- Fits at each side of a wheel or chain pulley, between its ball bearing and the fixed plate or next wheel beside it.
- Carries side thrust, up to 7 kN when a laden truck turns on the spot.
- Datum: the wheel's side face. The bearing lies 3 below it, in a seat of 110; its inner ring's face reaches from 50 to 72 diameter.
- Axle or pin: 50 diameter, standing still.
- Two wheels, each 100 wide, share a gap of 209. A pulley 80 wide has a gap of 85. About 1 mm of end play should remain in each. Both gaps lie between welded plates and can stray by about 1 either way.
- The outer ring and the seal turn and must not be touched.
- Wet floor, with dirt thrown up by the tyres.
- 480 a year.

Both gaps lead to the same size. Four washers must fill 8 of the 9 mm beside the wheels, and two must fill 4 of the 5 beside a pulley, so each stands 2 mm out of its wheel. With the 3 mm down to the bearing it is 5 thick.

That suits only a gap that is true to size. Where welding has moved the plates by 1 mm, washers of 5 alone leave anything from no end play to 2 mm. Washers of 4.5 and 5.5 are therefore made as well, with the difference taken at the back, and picked to the measured gap: two of them in place of two of 5 make up 1 mm. Two of 4.5 suit a gap that is 1 mm tight, two of 5.5 one that is 1 mm wide, and either way 1 mm of end play remains. The program below builds each of the three as a piece of its own, and shows the washer of 5.

Only a boss of 63 diameter has that full thickness. It presses on the inner ring alone, and the rim around it is 1 mm thinner, clear of the seal and the turning outer ring. The boss has about 960 mm² of contact, so 7 kN makes 7 MPa, and mild steel S235 is enough.

The rim runs out to 108. It lies in the mouth of the 110 seat, 1 mm clear all round, and it shields the bearing from dirt. The seat keeps the washer roughly in line until the axle is pushed in. The bore of 50.4 slips over the axle, which then centres the washer, and is chamfered on both sides. It is turned from hollow bar and zinc plated.

The part in build123d (millimetres):

```python
"""Thrust washer, in three thicknesses. Its back lies on z = 0, which for the washer of 5 is 2 outside the wheel's side face, and z points into the wheel. Its boss touches only the bearing's inner ring."""

from build123d import *

BEARING_BORE = 50
PIN_HOLE = BEARING_BORE + 0.4
SPACER_D = 63
WASHER_D = 108
WASHER_T = (4.5, 5, 5.5)  # picked to the measured gap, to leave 1 of end play


def lathe_section(points):
    """Half section (radius, z) of a round piece."""
    with BuildSketch(Plane.XZ) as section:
        Polygon(*points, align=None)
    return section.sketch


bore, boss_r, rim = PIN_HOLE / 2, SPACER_D / 2, WASHER_D / 2

def make_thrust_washer(t):
    with BuildPart() as washer:
        revolve(lathe_section([(bore + 1, 0), (rim, 0), (rim, t - 1), (boss_r, t - 1), (boss_r, t), (bore + 1, t), (bore, t - 1), (bore, 1)]), Axis.Z)
    return washer.part


washers = {t: make_thrust_washer(t) for t in WASHER_T}

result = washers[5]  # the others are washers[4.5] and washers[5.5]
```
